A lift carriage is a front plate with a side member at each end, and each side member rides on two ball blocks. I want that side member: two per machine, 30 a year. Measure y backwards from the plate's rear face, and z from the carriage's middle.

The blocks are centred at y = 41.5 and z = ±170. Each is 48 mm wide and 84 mm long, of which the middle 58 mm is steel, with four M6 threads 9 mm deep on a 35 mm square. The plate has six 8 mm holes for M6 screws, 78 mm apart, on a line 4.9 mm from the blocks' mounting faces, on the side away from the rail.

The overhanging load pushes each block with 3.4 kN along y, forwards at the top and backwards at the bottom; that is 1.15 kN m per member. At the ends of travel a polyurethane bumper is met by a steel plate on the member's end, held by two M5 screws at y = 28.5 and 54.5. That plate must clear the blocks.

The 3.4 kN acts across the blocks' screws, so I want steel to carry it, with the screws only clamping. A groove 3 mm deep and 48.1 mm wide runs the full length, and each block is set against the flank that loads it. Behind the groove a lip 4.3 mm wide remains. Over the block's 58 mm steel body, that is 14 N/mm² in shear.

The blank is bright S235 flat bar, 69.85 × 15.9 mm. It is straight enough to need milling only in the groove. Its thickness puts the plate's screw line in the middle of the front edge, where six M6 holes are tapped 14 mm deep. They spread over 390 mm, so the moment pulls the outermost with about 2.1 kN.

The bar is 428 mm long. The blocks end at z = ±212, so the bumper plates on its ends stand 2 mm clear of them. Under the blocks 12.9 mm of steel remains.

The part in CadQuery (millimetres):

```python
"""Carriage cheek. The arm's moment puts 3.4 kN across each ball block; the block is set against the flank of the groove that takes it."""

import cadquery as cq

BOTH = (-1, 1)
CLEAR = {4: 4.5, 5: 5.5, 6: 6.6, 8: 9, 10: 11, 12: 13.5}  # ISO 273, medium
BLOCK_W = 48
BLOCK_LENGTH = 84
BLOCK_HOLES = 35
LIFT_RAIL_Y = -135
BELT_T = 2.5
BELT_Y = -174
CARRIAGE_H = 424
CARRIAGE_BACK = BELT_Y - BELT_T
LIFT_BLOCK_Z = (CARRIAGE_H - BLOCK_LENGTH) / 2
CHEEK_T, CHEEK_W, CHEEK_LENGTH, BLOCK_GROOVE, BLOCK_GROOVE_W = 15.875, 69.85, CARRIAGE_H + 4, 3, BLOCK_W + 0.1
CHEEK_RAIL_Y = LIFT_RAIL_Y - CARRIAGE_BACK
STRIKER_HOLES = [(CHEEK_RAIL_Y + side * 13, 0) for side in BOTH]
CHEEK_SCREW_ZS = [78 * (k - 2.5) for k in range(6)]


def square(pitch, centre=(0, 0)):
    """The four corners of a square hole pattern."""
    return [(centre[0] + i * pitch / 2, centre[1] + j * pitch / 2) for i in BOTH for j in BOTH]


PITCH = {4: 0.7, 5: 0.8, 6: 1, 8: 1.25, 10: 1.5, 12: 1.75, 16: 2}
TAP_DRILL = {4: 3.3, 5: 4.2, 6: 5, 8: 6.8, 10: 8.5, 12: 10.2, 16: 14}


def blind_threads(body, d, plane, points, depth):
    """Tapped blind holes, drilled three pitches deeper than the thread."""
    core, drilled = TAP_DRILL[d], depth + 3 * PITCH[d]
    tool = (
        cq.Workplane("XZ")
        .polyline([
            (0, 0),
            (d / 2, 0),
            (d / 2, -depth),
            (core / 2, -depth),
            (core / 2, -drilled),
            (0, -drilled - 0.3 * core),
        ])
        .close()
        .revolve(360, (0, 0), (0, 1))
        .val()
    )
    return (
        body.copyWorkplane(cq.Workplane(plane))
        .pushPoints(points)
        .cutEach(lambda loc: tool.moved(loc), True)
    )


groove = cq.Workplane("XY", origin=(CHEEK_T / 2, CHEEK_RAIL_Y, 0)).box(2 * BLOCK_GROOVE, BLOCK_GROOVE_W, CHEEK_LENGTH)

cheek = (
    cq.Workplane("XY")
    .box(CHEEK_T, CHEEK_W, CHEEK_LENGTH, centered=(True, False, True))
    .cut(groove)
    .copyWorkplane(cq.Workplane("YZ", origin=(CHEEK_T / 2, 0, 0)))
    .pushPoints([point for up in BOTH for point in square(BLOCK_HOLES, (CHEEK_RAIL_Y, up * LIFT_BLOCK_Z))])
    .hole(CLEAR[6])
)
cheek = blind_threads(cheek, 6, cq.Plane.named("XZ"), [(0, z) for z in CHEEK_SCREW_ZS], 14)
for up in BOTH:
    end = cq.Plane(origin=(0, 0, up * CHEEK_LENGTH / 2), xDir=(0, 1, 0), normal=(0, 0, up))
    cheek = blind_threads(cheek, 5, end, STRIKER_HOLES, 12)

result = cheek
```
